Air in a fume duct rises through two stacked filters at the front, then runs back to a fan. Behind the filters the duct still needs a bottom, and something must make the air pass both filters. Datum: x from the duct's middle, y from its front, z from its lower edge.

- Duct: 246 mm wide inside; underside of the roof at z = 138.5.
- Filters: pushed in by hand from the front as far as y = 240; the upper one's top is at z = 108.
- Air box below: its rear wall meets this part's underside, z = 0, between y = 244.5 and 246.
- Cabinet back at y = 512.5, fitted last; it must seat on the duct's own flanges.
- Fan on the back: open ring 88 mm outside, 36 mm inside. Its leads go down at x = -68, y = 454 through a bush for a 10 mm hole.
- Formalin and xylene vapour; electrics underneath.
- 400 a year.

A single bend does both jobs. The level leg shuts the duct's underside behind the filters; the upright leg stops the filters at y = 240 and blocks the way behind them.

The upright is 108 mm high, level with the top of the upper filter. If it ended below that filter's underside, air could reach the fan through the lower filter alone. Above it 30.5 mm stay open under the roof: 246 x 30.5 = 7,500 mm², more than the fan's ring of π/4 x (88² - 36²) = 5,100 mm², so this is not the narrowest place.

The sheet is 1.5 mm stainless steel 304, laser cut, bent and welded between the duct's walls; it bears the vapour uncoated. The outside of the bend ends 3 mm behind the stop face, so the air box's rear wall meets flat metal. The rear edge stays 0.3 mm short of the cabinet's back, which can then seat on the duct's flanges. One 10 mm hole takes the bush for the fan's leads.

The part in OpenSCAD (millimetres):

```openscad
// Duct floor. Its upstand is the filters' back stop.
// Drawn from the cabinet's origin: the duct's middle, front and lower edge are at x = 178, y = 26, z = 940.

$fn = 96;
eps = 0.01;

DEPTH = 540;
T = 1.5;
FRONT = 23;                     // outer face of the cabinet's front flanges; the duct's front is 2 * T behind it
BACK = DEPTH - T;
RUNNER = [20, 240];
DUCT_X = 178;
DUCT_HALF = 123;
DUCT_LOW = 940;
FILTER = [239, 246, 45];
FILTER_LEVELS = [950, 1003];
FILTER_STOP = FRONT + 2 * T + RUNNER[1];
DUCT_BUSH = [110, 480, DUCT_LOW + T];

// Points of an arc about centre, from angle a0 to a1.
function arc(centre, r, a0, a1, steps = $fn / 4) =
    [for (i = [0 : steps])
        let (a = a0 + (a1 - a0) * i / steps)
        centre + r * [cos(a), sin(a)]];

// Sheet with an upstand at start and a floor at low, bent with inner radius t.
module angle_profile(start, end, low, top, t = T) {
    bend = [start + 2 * t, low + 2 * t];
    polygon(concat(
        [[start, top]],
        arc(bend, 2 * t, 180, 270),
        [[end, low], [end, low + t]],
        arc(bend, t, 270, 180),
        [[start + t, top]]
    ));
}

difference() {
    translate([DUCT_X - DUCT_HALF, 0, 0])
        rotate([90, 0, 90])
            linear_extrude(2 * DUCT_HALF)
                angle_profile(FILTER_STOP, BACK - 0.3, DUCT_LOW, FILTER_LEVELS[1] + FILTER[2]);

    translate(DUCT_BUSH - [0, 0, T + eps])
        cylinder(d = 10, h = T + 2 * eps);
}
```
